- Carries a 20 kg brake magnet on a lift machine's bracket. Datum: the centre of the bracket face, x along the push axis.
- Bracket below: four M12 bolts at 115 (x) by 100.
- Magnet above: a flat 156 long and 39 wide, 12 mm above the bracket, with four blind M8 threads at 30 (x) by 23, usable to 16 mm deep.
- Nothing may stand out below the bracket face.
- Worst load: 2,100 N along x, 73 mm above the bracket, when only one side of the magnet pushes.
- Up to 80 mm of room on either side of the push axis.
- Indoors, with oil mist and dust. 3,000 a year.

The space between magnet and bracket is 12 mm, so a plain 12 mm S235 plate fills it, laser-cut and painted. It measures 155 x 140, which leaves 20 mm from each M12 centre to the edge. The corners have an 8 mm radius and the top edge a 1.5 mm chamfer.

The four M12 holes are threads, drawn plain at their tapping size of 10.2 mm. The magnet's round shell leaves only 21 mm above each hole, too little to put a bolt in from above, so the bolts must come up through the bracket into threads in the plate. The holes are drilled 10.2 mm and tapped M12 right through; at 12 mm they would leave no metal for the thread, and give an M12 bolt no clearance either.

Four countersunk M8 screws come up from below through 9 mm holes, with heads sunk below the face. The side load tips the magnet with 2,100 x 61 = 128 N·m. The plate bears out to 76 mm, so the far pair of screws sees only about 490 N each.

The model, in FreeCAD:

```python
"""Foot."""

import FreeCAD as App
import Part
from FreeCAD import Vector

FOOT_L, FOOT_W, FOOT_R, FOOT_EDGE = 155, 140, 8, 1.5
FOOT_T = 12
FOOT_BOLTS = (115, 100)  # four M12 threads for the machine's bracket, drilled 10.2 and tapped through
FOOT_SCREWS, FOOT_HOLE, FOOT_SINK = (30, 23), 9, 18.4  # ISO 10642 M8

foot = Part.makeBox(FOOT_L, FOOT_W, FOOT_T, Vector(-FOOT_L / 2, -FOOT_W / 2, 0))
foot = foot.makeFillet(FOOT_R, [e for e in foot.Edges if e.BoundBox.ZLength > FOOT_T / 2])
foot = foot.makeChamfer(FOOT_EDGE, [e for e in foot.Edges if e.BoundBox.ZMin > FOOT_T - 0.01])

for sx in (-1, 1):
    for sy in (-1, 1):
        bolt = Vector(sx * FOOT_BOLTS[0] / 2, sy * FOOT_BOLTS[1] / 2, -1)
        foot = foot.cut(Part.makeCylinder(10.2 / 2, FOOT_T + 2, bolt))

        x, y = sx * FOOT_SCREWS[0] / 2, sy * FOOT_SCREWS[1] / 2
        foot = foot.cut(Part.makeCylinder(FOOT_HOLE / 2, FOOT_T + 2, Vector(x, y, -1)))
        foot = foot.cut(Part.makeCone(FOOT_SINK / 2, 0, FOOT_SINK / 2, Vector(x, y, 0)))

result = foot
Part.show(result)
```
